- Holds a cable clip away from the bar it would otherwise screw to, so that the cable has a longer free run to a moving camera head.
- Datum: the middle of the bar's flat underside, 12 mm wide. The bar has M4 threads 8.5 mm to each side.
- The cable runs fore and aft, 27 mm to the right of the datum. The middle of the clip must lie 18 mm behind the bar's centreline.
- Clip: 10 mm wide along the cable. Its M4 screw sits 10.5 mm from the cable, toward the middle, and comes from below. The whole clip needs a flat seat.
- Load: the tug of a 5 mm cable each time the lift moves.
- Wet and dirty; no upkeep.
- 150 a year.

A flat offset is all this needs, so it is one laser-cut piece with no bends.

The outline is a 12 mm strip under the bar that runs back at a slant to a pad under the clip. The pad reaches from 12 to 24 mm behind the centreline, which gives the 10 mm clip 1 mm to spare at each edge. Corners have R2, since the cable lies close by.

Two 4.5 mm holes take the screws into the bar. The clip's own screw has a thread in the plate, so there is no nut to hold. That sets the thickness: 3.04 mm stock gives an M4 screw four turns, plenty for a cable's tug. Stainless 304 keeps that thread usable in sewage, where a thin steel one would rust.

The model, in build123d:

```python
"""Clip plate. Its origin is the middle of the bar's underside; x points left, y ahead and z down."""

from build123d import *

LEFT, RIGHT = SIDES = (1, -1)
THIN = 3.04
CLEAR = {1.6: 1.8, 2: 2.4, 2.5: 2.9, 3: 3.4, 4: 4.5, 5: 5.5, 6: 6.6, 8: 9}  # ISO 273 medium
BAR_W = 12
CLIP_SCREW = 10.5
REAR_CLIP_X, FRONT_CLIP_X, FRONT_CLIP_BACK = -19, -27, 18  # the rear clip screws straight to a second bar like this one; both clips lie across from where the cable leaves the hull and enters the head, so that it flexes at R18 or more
BAR_SCREW_X = -REAR_CLIP_X - CLIP_SCREW
DOWN = (Align.CENTER, Align.CENTER, Align.MAX)


def outline(*points):
    """A closed sketch through points; a third number rounds that corner."""
    with BuildSketch() as sketch:
        with BuildLine():
            Polyline(*[p[:2] for p in points], close=True)
        make_face()
        for x, y, radius in (p for p in points if len(p) == 3):
            fillet(sketch.vertices().sort_by_distance((x, y, 0))[0], radius)
    return sketch.sketch


def bored(places, d, depth):
    with Locations(*places):
        Cylinder(d / 2, depth, align=DOWN, mode=Mode.SUBTRACT)


half, back = BAR_SCREW_X + 5.5, -FRONT_CLIP_BACK
with BuildPart() as plate:
    extrude(outline((half, BAR_W / 2, 2), (-half, BAR_W / 2, 2), (FRONT_CLIP_X - 4, back + 6, 2), (FRONT_CLIP_X - 4, back - 6, 2), (FRONT_CLIP_X + CLIP_SCREW + 6, back - 6, 2), (half, -BAR_W / 2, 2)), THIN, dir=(0, 0, 1))
    bored([Pos(s * BAR_SCREW_X, 0, THIN) for s in SIDES], CLEAR[4], THIN)
    bored([Pos(FRONT_CLIP_X + CLIP_SCREW, back, THIN)], 4, THIN)

result = plate.part
```
